The axle takes torque from a gearbox inside a mower's chassis to a wheel outside. All positions count outward from the chassis's mounting face, z = 0.

- Gearbox socket: 10 mm bore, 8 across its flats, open at z = 0 and 14 deep.
- Ball bearings with a 12 mm bore at z = 3 to 11 and 22 to 30. Their inner rings must be held endways.
- A lip seal for a 15 mm shaft at z = 32 to 39.
- Wheel hub at z = 41 to 60.5, bore 12.06 mm with flats 8.56 apart. It must be clamped without play, by a 1.6 mm washer and an M8 lock nut 9.2 high.
- Nothing beyond z = 75, where a cover sits.
- 7 N m peak torque; 380 N across the axle at z = 55.
- Rain and wet grass. 40,000 a year.

One collar, 15 mm across from z = 30 to 41, does three jobs: the outer bearing stops on it, the seal runs on it, and the nut clamps the hub against it. For that the 12 mm shaft ends at z = 60, half a millimetre inside the hub, so the washer presses on the hub and not on the shaft. A circlip groove at z = 1.8 holds the inner bearing.

The inner end is 9.9 mm across with flats 7.9 apart, for a sliding fit in the socket. Reckoned as a round bar of 7.9 mm, it sees 72 MPa in shear. Bending is worst at the outer bearing: 380 × 29 N mm on 12 mm gives 65 MPa.

Both are moderate for 303 stainless steel, which turns freely and needs no plating that the seal's lip could wear through. The axle is turned from bar, with bearing seats and collar in one set-up so that they run true; then both pairs of flats are milled.

The model, in CadQuery:

```python
"""Axle."""

import math
import cadquery as cq

BOND = 0.1
WHEEL_X = 178
HUB_Z = (8, 27.5)
DRIVE_X = 145
AXLE_THREAD, AXLE_RELIEF, AXLE_COLLAR, SPIGOT_Z, AXLE_IN, CLIP_GROOVE = (8, 1.25), (6.2, 2), 15, 0.5, -13, (11.5, 1.1)  # M8; DIN 471
AXLE_D = 12
AXLE_FLATS = 8.5
GEARBOX_SOCKET = (10, 8)
AXLE_END = 72
WHEEL_BEARING = (12, 28, 8)
BEARING_Z = (3, 22)


def section(points):
    """The half section (radius, z) of a round piece."""
    return cq.Workplane("XZ").polyline(points).close()


def flat_off(at, z0, z1):
    """What a flat at x = at takes off a shaft."""
    return cq.Workplane("XY", origin=(at + math.copysign(5, at), 0, z0)).rect(10, 30).extrude(z1 - z0)


HUB_SEAT, HUB_END = (WHEEL_X - DRIVE_X + z for z in HUB_Z)
COLLAR_Z, CLIP_Z = BEARING_Z[1] + WHEEL_BEARING[2], BEARING_Z[0] - CLIP_GROOVE[1] - 0.1  # the bearings lie between collar and circlip
AXLE_STEP = HUB_END - 0.5  # so that the nut clamps the hub on the collar
THREAD_Z, AXLE_DRIVE = AXLE_STEP + AXLE_RELIEF[1], [size - BOND for size in GEARBOX_SOCKET]

r, drive, thread, collar, groove, relief = (d / 2 for d in (AXLE_D, AXLE_DRIVE[0], AXLE_THREAD[0], AXLE_COLLAR, CLIP_GROOVE[0], AXLE_RELIEF[0]))
axle = section([
    (0, AXLE_IN), (drive - 0.5, AXLE_IN), (drive, AXLE_IN + 0.5), (drive, SPIGOT_Z), (r - 0.3, SPIGOT_Z), (r, SPIGOT_Z + 0.3), (r, CLIP_Z), (groove, CLIP_Z),
    (groove, CLIP_Z + CLIP_GROOVE[1]), (r, CLIP_Z + CLIP_GROOVE[1]), (r, COLLAR_Z), (collar, COLLAR_Z), (collar, HUB_SEAT - 0.5), (collar - 0.5, HUB_SEAT), (r, HUB_SEAT),
    (r, AXLE_STEP - 0.5), (r - 0.5, AXLE_STEP), (relief, AXLE_STEP), (relief, THREAD_Z), (thread, THREAD_Z),
    (thread, AXLE_END - 0.8), (thread - 0.8, AXLE_END), (0, AXLE_END),
]).revolve(360, (0, 0, 0), (0, 1, 0))
for side in (1, -1):
    axle = axle.cut(flat_off(side * AXLE_FLATS / 2, HUB_SEAT, HUB_END))
    axle = axle.cut(flat_off(side * AXLE_DRIVE[1] / 2, AXLE_IN, 0))

result = axle
```
